Design the fixed body of an optical encoder that rides on its own spindle behind a servo motor. A flat spring keeps it from turning. z = 0 is the spring's rear face, z to the rear, in mm from the spindle's axis.
- Spindle bearings: two, 15 outside, with a shim of 13.4 bore between them, from z = -5.3 to 3.2. Spindle flange: 18 across, from z = 3.8. It carries the code disc, 30 across, from z = 5.2.
- The spring's 20.4 hole and the bracket's 20.6 hole surround the bearings. In front of them, the motor's own rear bearing ends at z = -7.3.
- M2 screws join the spring at (14, -14), (-14, 14).
- Heads 4.5 across and 2.5 high stand on the spring at (14, 14), (-14, -14), and are tightened from behind.
- Receiver board: 14 x 10.2, front at z = 2, centred at y = -14.5. It is shifted up to 0.4 each way before bonding.
- Dust ring on z = 4.7: M2 screws at (±19, 0), pegs 2 x 2 at (0, 19.5), (17, -9.5).
- Room: 50 across. 100,000 a year.

The body is a plate with a hollow nose, die-cast in A380. Bearing seat and rear face are turned in one chucking, because the disc's gap depends on both being square to each other.

The nose is 18.4 mm across at its tip and reaches forward through spring and bracket, which saves length. Its seat is 15.02 mm, so the bearings slide in and are bonded without being squeezed. A 0.8 mm lip with a 13.4 mm bore stops the front outer ring and stays clear of the inner one.

The plate is 45 mm across and 4 thick. Two feet, 0.7 mm high, touch the spring only at its screws and leave its arms free to bend. Two bays, open to the rim, clear the other screw heads and let a key through.

A pocket of 14.8 x 11 mm, milled 2.7 deep from the turned face, gives the receiver its 0.4 mm of setting play. The holes for the pegs are 2.1 mm across and 2.5 deep.

The part in CadQuery (millimetres):

```python
"""Encoder body. z = 0 is the plate's front face, 0.7 behind the spring's rear face.

COVER_AT, SPRING_AT, BODY_AT, RING_AT, SPINDLE_AT and SPINDLE_END are depths behind the motor's mounting face.
"""

import cadquery as cq
from math import hypot, radians, tan

FRAME_L, BRACKET_T = 69, 5
COVER_AT = FRAME_L + BRACKET_T
BOSS_DRAFT = 3
EDGE = 0.3
STOCK = 0.5
BLEND = 0.7
SPIGOT_L = 4.5
GLUE = 0.02
SPRING_AT, SPRING_T = COVER_AT + SPIGOT_L, 0.3
SPRING_ARM_AT = 14
SPRING_SCREWS, BODY_SCREWS = [[(way * SPRING_ARM_AT, way * side * SPRING_ARM_AT) for way in (1, -1)] for side in (1, -1)]
BAY_R = 2.8
BODY_D, BODY_T, FOOT_D, FOOT_H, BODY_NOSE_D = 45, 4, 4.4, 0.7, 18.4
BODY_AT = SPRING_AT + SPRING_T + FOOT_H
RING_AT = BODY_AT + BODY_T
SPINDLE_BEARING, SPINDLE_AT, SPINDLE_SHIM = (10, 15, 4, 11.4), 73.5, (14.9, 13.4, 0.5)  # 6700; outside, bore and thickness of the shim between the outer rings
SPINDLE_END = SPINDLE_AT + 2 * SPINDLE_BEARING[2] + SPINDLE_SHIM[2]
LIP_T, FLANGE_ROOM_D = 0.8, 19.2
POCKET_DEPTH, POCKET_PLAY = 2.7, 0.4  # the receiver is set on the signal within this play, each way
RECEIVER_W = 14
RECEIVER_FROM = 9.4
RECEIVER_TO = 19.6
RECEIVER_R = 1
RING_SCREW_R = 19
RING_PEGS = [(0, 19.5), (17, -9.5)]
PEG_SEAT_D = 2.1
PEG_SEAT_DEPTH = 2.5


def slope(length, angle):
    return length * tan(radians(angle))


def level(z):
    return cq.Workplane("XY", origin=(0, 0, z))


def turned(points):
    """A solid of revolution about z through (radius, z) points."""
    return cq.Workplane("XZ").polyline(points).close().revolve(360, (0, 0), (0, 1))


def outward(points, r):
    """Round about each of these points, and from there straight away from the axis."""
    x, y = points[0]
    return level(0).pushPoints([(1.5 * x, 1.5 * y) for x, y in points]).slot2D(hypot(x, y) + 2 * r, 2 * r, 45)


RING_SCREWS = [(-RING_SCREW_R, 0), (RING_SCREW_R, 0)]
RECEIVER_Y, RECEIVER_L = -(RECEIVER_FROM + RECEIVER_TO) / 2, RECEIVER_TO - RECEIVER_FROM
POCKET = (RECEIVER_W + 2 * POCKET_PLAY, RECEIVER_L + 2 * POCKET_PLAY, RECEIVER_R + POCKET_PLAY)


def body_casting():
    """z = 0 is the plate's front face. The nose holds the bearings, the feet take the spring, and two bays let a key through to the spring's screws."""
    r, nose, seat, lip = BODY_D / 2, BODY_NOSE_D / 2, SPINDLE_BEARING[1] / 2 - 0.3, SPINDLE_SHIM[1] / 2 - 0.3
    tip, floor, back = SPINDLE_AT - LIP_T - BODY_AT, SPINDLE_AT - BODY_AT + STOCK, BODY_T + STOCK
    root = nose + 0.3
    casting = (
        turned([(lip - 0.15, tip), (nose, tip), (root, 0), (r - 0.2, 0), (r, back), (seat, back), (seat - 0.45, floor), (lip, floor)])
        .edges("%CIRCLE")
        .filter(lambda e: abs(e.radius() - root) < 1e-3)
        .fillet(BLEND)
    )
    feet = level(-FOOT_H).pushPoints(BODY_SCREWS).circle(FOOT_D / 2).extrude(FOOT_H, taper=-BOSS_DRAFT)
    # the bays are BAY_R at the back and widen towards the front
    bays = outward(SPRING_SCREWS, BAY_R + slope(back, BOSS_DRAFT)).extrude(back, taper=BOSS_DRAFT)
    return casting.union(feet).cut(bays)


def body_bore():
    """(radius, z) from the rear face to the nose's tip: room for the spindle's flange, bearing seat, lip."""
    room, seat, lip = FLANGE_ROOM_D / 2, (SPINDLE_BEARING[1] + GLUE) / 2, SPINDLE_SHIM[1] / 2
    steps = [(room, RING_AT + 1), (room, SPINDLE_END), (seat + EDGE, SPINDLE_END), (seat, SPINDLE_END - EDGE), (seat, SPINDLE_AT), (lip, SPINDLE_AT), (lip, SPINDLE_AT - LIP_T - 1)]
    return [(radius, z - BODY_AT) for radius, z in steps]


bore = body_bore()
pocket = (
    level(BODY_T)
    .center(0, RECEIVER_Y)
    .rect(POCKET[0], POCKET[1])
    .extrude(-POCKET_DEPTH)
    .edges("|Z")
    .fillet(POCKET[2])
)
screws = level(-FOOT_H).pushPoints(RING_SCREWS + BODY_SCREWS).circle(2 / 2).extrude(BODY_T + FOOT_H)
peg_seat = turned([(0, -slope(PEG_SEAT_D / 2, 20)), (PEG_SEAT_D / 2, 0), (PEG_SEAT_D / 2, PEG_SEAT_DEPTH), (0, PEG_SEAT_DEPTH)])

part = (
    body_casting()
    .cut(turned([(0, BODY_T + 1), *bore, (0, bore[-1][1])]))
    .cut(level(BODY_T).circle(BODY_D).extrude(1))
    .cut(pocket)
    .cut(screws)
)
for x, y in RING_PEGS:
    part = part.cut(peg_seat.translate((x, y, BODY_T - PEG_SEAT_DEPTH)))

result = part
```
